Design the swinging lever that ends the robot's turn at the base, 300 a year. Datum: the axis of its pin, 43.92 across, and the boss face under it; the pin's collar leaves 36.3 of height. The turret's axis is 378 away. A striker on the turret sweeps radii 243 to 311 about that axis, with its underside 44 above the boss face; its wider neck begins at 66. A fixed ring fills everything within 237 of the turret's axis.

The striker pushes the lever to either side. At 25° it must lie flat on a buffer, at 32° on iron. These faces are 31 from the pin's axis, with normals 111° and 118° from the line to the turret; the buffers reach 28 high. The push is 43 kN, and nothing may yield at 85 kN. Splashes reach it.

Two heights set the shape: the lever must swing under the striker, yet be caught by it. So a flat arm 36 thick, which covers the buffers' height, carries a round post 38 across that rises to 62. The post overlaps the striker by 18 and passes 4 below its neck.

The push acts about 17 above the arm. At 85 kN the post bends to 85,000 x 17 / 5390 = 268 N/mm², and C45 of this thickness yields at about 305. A 3 mm radius eases its root.

The eye's radius is 31, so both straight flanks meet the buffers and the iron squarely. They run to a nose of radius 23, centred 110 from the pin, which leaves 8 to the ring. The bore of 44 turns freely on the pin.

Arm and post are milled from one bar in two set-ups, so no joint has to carry the blow. The finish is zinc plating 8 µm thick, passivated. Blackening is porous and would not protect the steel here: splashes would rust it, and rust can bind the bore on its pin. The bore is milled to 44 before plating, which still leaves 44 - 0.016 - 43.92 = 0.064 of play on the pin. The pin is greased when it is fitted, to keep water out of that play.

CAD program (build123d, mm):

```python
"""Stop lever."""

import math
from typing import NamedTuple
from build123d import *

class Holes(NamedTuple):
    """Like holes in one face, whose Z points out of the metal."""
    face: Location
    points: list
    d: float
    depth: float
    through: bool = False
    pitch: float = 0  # tapped
    core: float = 0  # tap drill
    sink: tuple = ()  # counterbore: diameter, depth
    reamed: bool = False

    def places(self, lift=0):
        return [self.face * Pos(x, y, lift) for x, y in self.points]

    def heads(self, *frames, lift=0):
        """Where screw heads bear, on each of these copies of the piece."""
        return [frame * place for frame in frames or [ORIGIN] for place in self.places(lift - (self.sink[1] if self.sink else 0))]


def at_angles(d, angles):
    return [(d / 2 * math.cos(math.radians(a)), d / 2 * math.sin(math.radians(a))) for a in angles]


def up(z):
    return Pos(0, 0, z)


ORIGIN, CENTRE = Location(), [(0, 0)]
STANDING = (Align.CENTER, Align.CENTER, Align.MIN)
STOP_LEVER_LENGTH, STOP_LEVER_EYE, STOP_LEVER_NOSE, STOP_LEVER_THICK, STOP_LEVER_HIGH, STOP_POST, STOP_POST_ROOT = 110, 31, 23, 36, 62, 38, 3
STOP_BORE = 44  # before plating with 8 µm of zinc


def corners(profile):
    """The (radius, z) points of a turned profile, with its chamfers."""
    points, out = [Vector(p[0] / 2, p[1]) for p in profile], []
    for k, p in enumerate(points):
        size = profile[k][2] if len(profile[k]) > 2 else 0
        out += [p + (q - p).normalized() * size for q in (points[k - 1], points[(k + 1) % len(points)])] if size else [p]
    return [(round(p.X, 4), round(p.Y, 4)) for p in out]


def half_section(profile):
    return Face(Wire.make_polygon([(r, 0, z) for r, z in corners(profile)]))


def turned(profile, at=ORIGIN):
    return at * Solid.revolve(half_section(profile), 360, Axis.Z)


def drop(big, small, apart, at=ORIGIN):
    """The outline round a circle at the origin and a smaller one along +X."""
    a = math.degrees(math.acos((big - small) / apart))
    (p, q), (s, t) = at_angles(2 * big, (a, -a)), [(x + apart, y) for x, y in at_angles(2 * small, (a, -a))]
    return at * Face(Wire([Edge.make_three_point_arc(p, (-big, 0), q), Edge.make_line(q, t), Edge.make_three_point_arc(t, (apart + small, 0), s), Edge.make_line(s, p)]))


def drill(*groups):
    """Cuts these holes in the piece that is being built. A blind thread is drilled three pitches deeper."""
    for g in groups:
        d, depth = (g.core, g.depth + 3 * g.pitch) if g.pitch and not g.through else (g.d, g.depth + 0.2 * g.through)
        mouth, step = g.sink or ((g.d, g.depth) if d != g.d else (d, 0))
        profile = [(0, 0.2), (mouth, 0.2), *([(mouth, -step), (d, -step)] if step else []), (d, -depth), (0, -depth)]
        add([turned(profile, place) for place in g.places()], mode=Mode.SUBTRACT)


with BuildPart() as lever:
    extrude(drop(STOP_LEVER_EYE, STOP_LEVER_NOSE, STOP_LEVER_LENGTH), STOP_LEVER_THICK)
    with Locations((STOP_LEVER_LENGTH, 0, STOP_LEVER_THICK)):  # only the post reaches the striker
        Cylinder(STOP_POST / 2, STOP_LEVER_HIGH - STOP_LEVER_THICK, align=STANDING)
    fillet(lever.edges(Select.LAST).filter_by(GeomType.CIRCLE).sort_by(Axis.Z)[0], STOP_POST_ROOT)
    drill(Holes(up(STOP_LEVER_THICK), CENTRE, STOP_BORE, STOP_LEVER_THICK, True))

result = lever.part
```
